Three moving arms open and close a 15 A breaker, one in each pole. Each pivots in a common crossbar, and a short circuit must be able to throw it open by itself.

Datum: the pivot, with the contacts closed. "Ahead" is toward the contacts, "down" toward the fixed one.

- Pivot: a hardened 3 mm pin, in a crossbar slot 3.6 wide, narrowing to 3.4 at its floor.
- A silver tip, 5 x 7 and 2 thick, meets the fixed contact 31.5 ahead and 9 down.
- A spring 5.5 across pushes up with 14.6 N, 12 behind the pivot and 2.5 above it. The tips need at least 5 N.
- A braid's end, 5 wide, is welded on clear of the spring.
- When open, the arm has turned 6° in the crossbar and rests on a floor 4.5 below the pivot. In the centre pole a 4 mm stop pin also meets it, 12 ahead and with its axis 6.5 up.
- Keep under 3.5 A/mm².
- 180,000 a year.

All the points that this arm must reach lie in one plane, so it is a flat profile blanked from 3 mm ETP copper, standing on edge, without a bend. It runs in the slot with 0.2 to 0.3 a side.

- **Levers 12 and 31.5:** the spring gives 14.6 x 12 / 31.5 = 5.6 N at the tip.
- **Tail 20.5 long, 5 high:** the spring's rim ends 14.8 behind the pivot, and the last 5.7 is free for the braid, welded to the flat side. This is the smallest section, 15 mm², at 1 A/mm².
- **Underside at the pivot:** it slopes 6°, so it lies flat on the crossbar's floor when open and does not rest on an edge.
- **Upper edge:** level at 4.5 from the pivot to 14 ahead, where the stop pin meets it. From there it tapers to the nose, which leaves less mass to throw open.
- **Sole, 7 down:** flat for about 7 between its rounded ends, to braze on the 2 thick tip.
- **Hole:** reamed to 3.05 for the pin.

The part in CadQuery (millimetres):

```python
"""Contact arm."""

import math

import cadquery as cq

FLOOR = 7
STRAP_T = 2
TIP_L = 7
TIP_T = 2
CONTACT_Y = 119
ARM_T, ARM_HUB, ARM_TAIL, ARM_TAIL_H, ARM_TAIL_L = 3, 4.5, 2.5, 5, 20.5
WIPE = 6
CONTACT = cq.Vector(CONTACT_Y, FLOOR + STRAP_T + TIP_T)
CROSSBAR_AXIS = cq.Vector(73, 18)
ARM_PIN = cq.Vector(14.5, 2)  # on the crossbar
ARM_HOLE = 3.05
HOLDER_Y = (-6, 23.5)


def turned(point, angle):
    y, z = point
    a = math.radians(angle)
    return (y * math.cos(a) - z * math.sin(a), y * math.sin(a) + z * math.cos(a))


ARM_NOSE = CONTACT - CROSSBAR_AXIS - ARM_PIN

heel, toe, sole = ARM_NOSE.x - TIP_L / 2 - 1, ARM_NOSE.x + TIP_L / 2 + 1, ARM_NOSE.y + TIP_T
tail, top = -ARM_TAIL_L, ARM_TAIL + ARM_TAIL_H  # the braid is welded to its side, behind the contact spring
seat = [turned((y, -ARM_HUB), WIPE) for y in (-4, HOLDER_Y[1] - ARM_PIN.x + 1)]  # lies flat in the crossbar when open
points = [(tail, ARM_TAIL), (-7.5, ARM_TAIL), *seat, (heel - 4, -ARM_HUB), (heel, sole), (toe, sole), (toe, -2),
          (heel - 13, ARM_HUB), (-1, ARM_HUB), (-5, top), (tail, top)]
arm = (
    cq.Workplane("YZ")
    .polyline(points)
    .close()
    .extrude(ARM_T / 2, both=True)
    .edges("|X")
    .fillet(1.5)
    .cut(cq.Workplane("YZ").circle(ARM_HOLE / 2).extrude(ARM_T, both=True))
)

result = arm
```
